- Holds the battery of an indoor delivery robot under its chassis plate, and lowers with it for service.
- Datum: underside of the plate, middle of the battery; x across, y along.
- Battery: 156 wide, 220 long, 90 high, 5 kg. Its bottom lies 60 mm below the datum. It rises through an opening 160.4 mm wide, and foam pads press on its top.
- Leads leave its rear end 76 mm above its bottom.
- M5 threads in the chassis, open from below: x ±94, y −80, 0 and 80.
- Other screw heads, 10 mm across, under the plate at x ±92, y −100.
- A plastic floor lies 66 mm below the datum.
- The front castor wheels swing within 58 mm of x ±82, y −172, from 21 mm below the datum downward.
- Dry interior, with shaking from door sills.
- 1,500 a year.

Only 6 mm lies between the battery and the plastic floor, so the cradle's floor must be thin. A folded tray in 2 mm galvanised sheet leaves 4 mm free and needs no tooling or later coating.

The sides stand 2.2 mm off the battery and turn outward into rims, which bear on the plate and take six M5 screws in 6 mm holes. 5 kg is about 8 N a screw at rest and 80 N in a jolt of 10 g. The push of the foam pads comes on top, but an M5 screw clamps with several thousand newtons, so shaking is no problem. The rims stop at y ±90, 5 mm short of the neighbouring screw heads.

End stops 120 mm wide and 25 mm high leave 2 mm at each end and stay well below the leads. The cradle's front end clears the swinging castor wheels by 4 mm. Two 100 x 70 mm windows lighten the floor. The rims and end stops are folded before the sides.

CAD program (build123d, mm):

```python
"""Battery cradle, drawn where it stands in the robot: z = 0 is the ground, and the brief's datum lies at z = 96."""

from math import cos, radians, sin, tan
from build123d import *

Z = Vector(0, 0, 1)
SIDES = (1, -1)  # left, right
CASTOR_H = 96
THIN = 2
FOOT_BOLT_X = 94
CRADLE_BOLT_Y = (-80, 0, 80)
BATTERY = (156, 220, 90)
BATTERY_Z = 36
CRADLE_HALF = BATTERY[0] / 2 + 2.2


def both(points):
    """A right half (x, y) continued round its mirror image."""
    return [*points, *((-x, y) for x, y in reversed(points) if x)]


def outline(corners):
    """A face in XY through corners (x, y) or, rounded, (x, y, radius)."""
    spots, runs = [Vector(*c[:2]) for c in corners], []
    for k, c in enumerate(corners):
        p = spots[k]
        if len(c) < 3 or not c[2]:
            runs.append((p,))
            continue
        a, b = (spots[k - 1] - p).normalized(), (spots[(k + 1) % len(spots)] - p).normalized()
        half = radians(a.get_angle(b)) / 2
        runs.append((p + a * (c[2] / tan(half)), p + (a + b).normalized() * (c[2] / sin(half) - c[2]), p + b * (c[2] / tan(half))))
    edges = []
    for run, following in zip(runs, runs[1:] + runs[:1]):
        edges += [Edge.make_three_point_arc(*run)] if len(run) == 3 else []
        edges += [Edge.make_line(run[-1], following[0])] if (run[-1] - following[0]).length > 1e-6 else []
    face = Face(Wire(edges))
    return face if face.normal_at().Z > 0 else -face


def peg(point, axis, d, length, draft=0.0):
    """A round boss, pin or hole of diameter d at the point, widening along the axis by the draft angle."""
    plane = Plane(Vector(point), z_dir=axis)
    return Solid.make_cone(d / 2, d / 2 + length * tan(radians(draft)), length, plane) if draft else Solid.make_cylinder(d / 2, length, plane)


def flange(start, end, up, t, height, angle=90):
    """A bend of inside radius t and its leg, on the sheet's edge from start to end (on the outer face, the sheet to its left as seen from up).

    height is the leg's outside length from the corner in which the outer faces would meet, setback(t, angle) beyond the edge.
    """
    start, end, up = Vector(start), Vector(end), Vector(up)
    out, centre = (end - start).normalized().cross(up), start + up * 2 * t
    outer, inner = ([centre + (out * sin(radians(a)) - up * cos(radians(a))) * r for a in (0, angle / 2, angle)] for r in (2 * t, t))
    leg = (out * cos(radians(angle)) + up * sin(radians(angle))) * (height - setback(t, angle))
    lines = [(outer[2], outer[2] + leg), (outer[2] + leg, inner[2] + leg), (inner[2] + leg, inner[2]), (inner[0], outer[0])]
    return Solid.extrude(Face(Wire([Edge.make_three_point_arc(*outer), Edge.make_three_point_arc(*inner), *(Edge.make_line(*p) for p in lines)])), end - start)


def setback(t, angle=90):
    return 2 * t * tan(radians(angle / 2))


def folded(points, t):
    """The section of a folded sheet: one face runs through the points, the metal lies to its left, inside radii are t."""
    points = [Vector(p) for p in points]
    ways = [(b - a).normalized() for a, b in zip(points, points[1:])]
    near, far = [], []
    for p, a, b in zip(points, ways[:1] + ways, ways + ways[-1:]):
        q, turn = p + (a + b).rotate(Axis.Z, 90) * (t / (1 + a.dot(b))), a.cross(b).Z
        radii = (0, 0) if abs(turn) < 1e-6 else (2 * t, t) if turn > 0 else (t, 2 * t)
        near.append((p.X, p.Y, radii[0]))
        far.append((q.X, q.Y, radii[1]))
    return outline(near + far[::-1])


def holes(points, axis, d, depth):
    """Round holes that reach depth to either side of the points."""
    return [peg(Vector(p) - axis * depth, axis, d, 2 * depth) for p in points]


def pairs(x, ys, z=0):
    return [(s * x, y, z) for s in SIDES for y in ys]


x, floor, top, half = CRADLE_HALF + THIN, BATTERY_Z - THIN, CASTOR_H - THIN, BATTERY[1] / 2
with BuildPart() as cradle:
    with BuildSketch(Plane.XZ):
        add(folded(both([(FOOT_BOLT_X + 10, top), (x, top), (x, floor)])[::-1], THIN))
    extrude(amount=half, both=True)
    with Locations(*[(0, s * half, top) for s in SIDES]):
        Box(4 * x, 2 * (half - CRADLE_BOLT_Y[-1] - 10), 4 * THIN, mode=Mode.SUBTRACT)  # the rims stop short of the neighbouring screw heads
    for s in SIDES:
        add(flange((s * 60, s * half, floor), (-s * 60, s * half, floor), Z, THIN, 25))
    with BuildSketch(Plane.XY.offset(floor)):
        with GridLocations(0, 96, 1, 2):
            RectangleRounded(100, 70, 12)
    extrude(amount=THIN, mode=Mode.SUBTRACT)
    add(holes(pairs(FOOT_BOLT_X, CRADLE_BOLT_Y, top), Z, 6, 3), mode=Mode.SUBTRACT)

result = cradle.part
```
